Fitters unplug two motors through an opening in the underside of a robot's wrist housing. The rest of the time it must stay shut against dust.

Requirements, measured from the opening's centre:
- Opening 200 × 110 mm, corners rounded to 12.
- Flat machined seat round it, 16 mm wide.
- Rubber gasket, 1 mm thick, of the same outline as the seat.
- M5 threads at (±108, 0), (0, ±63) and (±92, ±63).
- No load but the gasket's squeeze and the odd knock.
- Comes off with one hexagon key.
- 300 a year.

Nothing here asks for shape, only for a flat lid that stays flat between its screws. A laser-cut plate of S235 does that with no tooling, and paint keeps rust off.

The plate is 232 × 142 mm, the opening plus the 16 mm seat on every side, so the gasket is covered to its edge. Corners are rounded to 20 mm to follow the seat.

I take 3 mm of thickness. The longest stretch between neighbouring screws is 92 mm, and a thinner sheet would bow more there. Eight plain 5.5 mm holes match the threads, and the M5 heads stand on the face, so no countersinking is needed.

CAD program (FreeCAD, mm):

```python
"""Hatch cover."""

import FreeCAD as App
import Part
from FreeCAD import Vector

CLEARANCE = {3: 3.4, 4: 4.5, 5: 5.5, 6: 6.6, 8: 9, 10: 11, 12: 13.5, 16: 17.5, 20: 22}
HATCH = (200, 110)
HATCH_RIM = 16
HATCH_PLATE = 3


def slab(length, width, thickness, r):
    """A flat plate, centred on the origin, with rounded corners."""
    box = Part.makeBox(length, width, thickness, Vector(-length / 2, -width / 2, 0))
    uprights = [e for e in box.Edges if abs(e.CenterOfMass.z - thickness / 2) < 1e-6]
    return box.makeFillet(r, uprights)


HATCH_SPOTS = [(u * (HATCH[0] + HATCH_RIM) / 2, 0) for u in (1, -1)] + [(u * (HATCH[0] - HATCH_RIM) / 2, v * (HATCH[1] + HATCH_RIM) / 2) for u in (1, 0, -1) for v in (1, -1)]

plate = slab(HATCH[0] + 2 * HATCH_RIM, HATCH[1] + 2 * HATCH_RIM, HATCH_PLATE, 12 + HATCH_RIM / 2)
holes = [Part.makeCylinder(CLEARANCE[5] / 2, HATCH_PLATE + 2, Vector(x, y, -1)) for x, y in HATCH_SPOTS]

result = plate.cut(holes)
Part.show(result)
```
